The yoke is the centre of a three-jaw gear puller. A screw runs through it, and the legs hang from it on pairs of straps. Datum: the screw's axis, with z = 0 at mid-height.

- Carries an M16 × 2 screw that pushes up on it with 45 kN.
- Three pivots at 120°, each a 10 mm bolt lying square to its leg, 31 mm from the axis at z = 0.
- Straps lie on both sides of each pivot, 15 mm apart, with 11.5 mm end radius. They swing from 30° above level to 72° below.
- Worst pull: 41 kN on a pair of straps, 21.5° below level.
- The jaws pass outside. Stay within a radius of 53 mm at z = +10, narrowing evenly to 41.5 mm at z = −10.
- Height takes away screw travel.
- Oil, damp and drops.
- 6,000 a year.

Three loaded arms round a threaded hub suit a drop forging in 42CrMo4, struck along the screw's axis with 5° draft, then hardened and blackened.

The hub is 24 mm high. Less its two countersinks, that leaves about 20 mm of full thread, or 1.3 diameters.

The lugs are forged with up to 1.6 mm of stock on each cheek and milled to 15 mm, so the straps bear on flat faces. The flats begin 19 mm from the axis, because the strap ends reach in to 19.5 mm.

Each lug is 20 mm high, which leaves 4.9 mm above and below the 10.2 mm hole. The level part of the pull, 38 kN, gives about 270 MPa there.

The lug ends slant at 30° through a radius of 46 mm at mid-height, following the room the jaws leave. The die's parting rises along these slants.

The part in CadQuery (millimetres):

```python
"""Yoke."""

from math import atan2, cos, degrees, hypot, radians, sin, sqrt, tan
import cadquery as cq

LEGS = 3
DRAFT = 5  # of the forgings
THREAD_D = 16
THREAD_SINK = 17.5
HUB_D, HUB_H, HUB_FILLET = 31, 24, 5
LUG_L, LUG_W, LUG_H, LUG_HOLE_X = 51, 15, 20, 31
UNDERCUT_X, UNDERCUT = 46, 30  # the ends slant back, to leave room for the jaws
LUG_CORNER, YOKE_EDGE = 6, 3.5
CHEEK_X, CHEEK_R, CHEEK_STOCK = 19, 6, 1.6  # the milled cheeks run out toward the hub
PIVOT_D = 10.2
LEG_ANGLES = [k * 360 / LEGS for k in range(LEGS)]


def outline(corners):
    """A polygon through (x, y) or (x, y, corner radius)."""
    points = [corner[:2] for corner in corners]
    shape = cq.Sketch().polygon(points + points[:1])
    for x, y, *radius in corners:
        if radius:
            shape = shape.reset().vertices(cq.selectors.NearestToPointSelector((x, y, 0))).fillet(*radius)
    return shape.reset()


def plan(height):
    """The outline of the drafted hub and lugs at a height above the parting plane."""
    inset = height * tan(radians(DRAFT))
    hub, side, end = HUB_D / 2 - inset, LUG_W / 2 + CHEEK_STOCK - inset, LUG_L - inset
    corner, root = LUG_CORNER - inset, HUB_FILLET + inset
    root_y = side + root
    root_x = sqrt((hub + root) ** 2 - root_y ** 2)
    root_angle = degrees(atan2(root_y, root_x))

    def polar(radius, angle):
        return radius * cos(radians(angle)), radius * sin(radians(angle))

    # the middles of the root and corner arcs
    dx, dy = polar(root, root_angle / 2 - 135)
    mid_x, mid_y = root_x + dx, root_y + dy
    tip = corner * (1 - sqrt(0.5))

    wire = cq.Workplane("XY", origin=(0, 0, height)).moveTo(*polar(hub, -root_angle))
    for angle in LEG_ANGLES:
        def at(x, y):
            return polar(hypot(x, y), degrees(atan2(y, x)) + angle)

        wire = (
            wire.threePointArc(at(mid_x, -mid_y), at(root_x, -side))
            .lineTo(*at(end - corner, -side))
            .threePointArc(at(end - tip, tip - side), at(end, corner - side))
            .lineTo(*at(end, side - corner))
            .threePointArc(at(end - tip, side - tip), at(end - corner, side))
            .lineTo(*at(root_x, side))
            .threePointArc(at(mid_x, mid_y), polar(hub, angle + root_angle))
            .threePointArc(polar(hub, angle + 180 / LEGS), polar(hub, angle + 360 / LEGS - root_angle))
        )
    return wire.close().val()


def top_rim(half):
    """The edges between the top of half a forging and its drafted walls."""
    faces = half.faces().vals()
    walls = [edge for face in faces if abs(face.normalAt().z) < 0.2 for edge in face.Edges()]
    return [edge for face in faces if face.normalAt().z > 0.2 for edge in face.Edges()
            if any(edge.isSame(wall) for wall in walls)]


def undercut():
    """The room under the slanted end of a lug."""
    run, far = LUG_H / 2 * tan(radians(UNDERCUT)), 3 * LUG_L
    profile = outline([(UNDERCUT_X + run, LUG_H / 2), (UNDERCUT_X - run, -LUG_H / 2, YOKE_EDGE), (LUG_HOLE_X, -HUB_H / 2),
                       (far, -HUB_H / 2), (far, LUG_H / 2)])
    return cq.Workplane("XZ").placeSketch(profile).extrude(far, both=True)


def yoke_forging():
    half = cq.Workplane(obj=cq.Solid.makeLoft([plan(0), plan(HUB_H / 2)], True))
    # the lugs step down from the hub
    step = outline([(0, HUB_H / 2), (HUB_D / 2 + 4, HUB_H / 2, 10), (LUG_HOLE_X - 3, LUG_H / 2, 10),
                    (LUG_L + 2, LUG_H / 2), (LUG_L + 2, HUB_H), (0, HUB_H)])
    half = half.cut(cq.Workplane("XZ").placeSketch(step).revolve(360, (0, 0, 0), (0, 1, 0)))
    half = half.newObject(top_rim(half)).fillet(YOKE_EDGE)
    forging = half.mirror("XY", union=True)
    room = undercut()
    for angle in LEG_ANGLES:
        forging = forging.cut(room.rotate((0, 0, 0), (0, 0, 1), angle))
    return forging


yoke = yoke_forging()
for side in (">Z", "<Z"):
    yoke = yoke.faces(side).workplane(origin=(0, 0, 0)).cskHole(THREAD_D, THREAD_SINK, 90)

# flat cheeks for the straps
cheeks = (
    cq.Workplane("XY")
    .pushPoints([(CHEEK_X + LUG_L / 2, y) for y in (-LUG_W / 2 - CHEEK_R, LUG_W / 2 + CHEEK_R)])
    .slot2D(LUG_L + 2 * CHEEK_R, 2 * CHEEK_R)
    .extrude(HUB_H, both=True)
)
pivot = cq.Workplane("XZ", origin=(LUG_HOLE_X, 0, 0)).circle(PIVOT_D / 2).extrude(LUG_W, both=True)
for angle in LEG_ANGLES:
    yoke = yoke.cut(cheeks.rotate((0, 0, 0), (0, 0, 1), angle))
    yoke = yoke.cut(pivot.rotate((0, 0, 0), (0, 0, 1), angle))

result = yoke
```
